A crawler's open-topped tub carries a track on each side wall. Two identical cross walls brace it, one on each side of the batteries, the second turned half round.

Heights are from the ground, widths from the tub's middle.
- The tub's floor is at 78; its side walls are 424 apart inside.
- The side walls' hatch flanges have their underside at 257.
- A track can load its wall with 441 N upwards, acting 175 mm outside it.
- Cables pass in rubber grommets for 30 mm holes in 2 mm sheet: at ±35 and ±100, height 205, and at ±164.5, height 118.5.
- Away from the batteries there is 30 mm of room near the top.
- Hands reach over it during service.

Needed: 40 a year.

The track tries to lean its wall with 441 x 0.175 = 77 N m. A sheet joined to the floor and both walls resists that in its own plane, so 2 mm is enough, and it suits the grommets. I use 5052 aluminium, which welds to a tub of the same alloy.

The piece is 424 mm wide and reaches from the floor at 78 to 235, which leaves 22 mm under the hatch flanges. Its top edge is folded over by 22 mm, away from the batteries. The fold stiffens the free edge and gives hands a round bend to reach over. But the fold ends in a cut edge, 18 mm beyond the bend, which could cut a forearm that comes down on it if it were left sharp. Both corners of that edge are therefore chamfered by 0.4 mm, before the piece is welded in.

All six cable holes are cut with the outline. They are symmetrical about the middle, so the same piece serves when it is turned round.

The model, in FreeCAD:

```python
"""Bulkhead."""

import math

import FreeCAD as App
import Part
from FreeCAD import Vector

BELLY = 75
TUB_HALF = 215
SHEET = 3
THIN, THIN_BEND = 2, 2  # the sheet's thickness, and the inner radius of its bend
WALL_IN, FLOOR = TUB_HALF - SHEET, BELLY + SHEET
BULKHEAD_TOP = 235
BULKHEAD_FLANGE = 22
BREAK = 0.4  # chamfer of the cut edge that a forearm meets
DUCT_D, DUCT_Z, DUCT_INNER, DUCT_OUTER = 30, 205, 35, 100  # cable holes of the bulkheads
BATTERY = (181, 167, 77)
POST_X = 74
BATTERY_X, BATTERY_Z = BATTERY[0] / 2, FLOOR + THIN
POST_Z = BATTERY_Z + BATTERY[2] / 2
DUCTS = [(s * x, DUCT_Z) for s in (-1, 1) for x in (DUCT_INNER, DUCT_OUTER)] + [(s * (BATTERY_X + POST_X), POST_Z) for s in (-1, 1)]


def at(y, z):
    """Point of the section, at the left end of the bulkhead."""
    return Vector(-WALL_IN, y, z)


# Section of the bent sheet
outer_bend = THIN_BEND + THIN
bend_y, bend_z = outer_bend, BULKHEAD_TOP - outer_bend
under = BULKHEAD_TOP - THIN
outer_mid = outer_bend * math.sqrt(0.5)
inner_mid = THIN_BEND * math.sqrt(0.5)

section = Part.Wire([
    Part.makeLine(at(0, FLOOR), at(0, bend_z)),
    Part.Arc(at(0, bend_z), at(bend_y - outer_mid, bend_z + outer_mid), at(bend_y, BULKHEAD_TOP)).toShape(),
    Part.makeLine(at(bend_y, BULKHEAD_TOP), at(BULKHEAD_FLANGE - BREAK, BULKHEAD_TOP)),
    # both corners of the fold's free edge
    Part.makeLine(at(BULKHEAD_FLANGE - BREAK, BULKHEAD_TOP), at(BULKHEAD_FLANGE, BULKHEAD_TOP - BREAK)),
    Part.makeLine(at(BULKHEAD_FLANGE, BULKHEAD_TOP - BREAK), at(BULKHEAD_FLANGE, under + BREAK)),
    Part.makeLine(at(BULKHEAD_FLANGE, under + BREAK), at(BULKHEAD_FLANGE - BREAK, under)),
    Part.makeLine(at(BULKHEAD_FLANGE - BREAK, under), at(bend_y, under)),
    Part.Arc(at(bend_y, under), at(bend_y - inner_mid, bend_z + inner_mid), at(THIN, bend_z)).toShape(),
    Part.makeLine(at(THIN, bend_z), at(THIN, FLOOR)),
    Part.makeLine(at(THIN, FLOOR), at(0, FLOOR)),
])
bulkhead = Part.Face(section).extrude(Vector(2 * WALL_IN, 0, 0))

for x, z in DUCTS:
    bulkhead = bulkhead.cut(Part.makeCylinder(DUCT_D / 2, THIN, Vector(x, 0, z), Vector(0, 1, 0)))

result = bulkhead
Part.show(result)
```
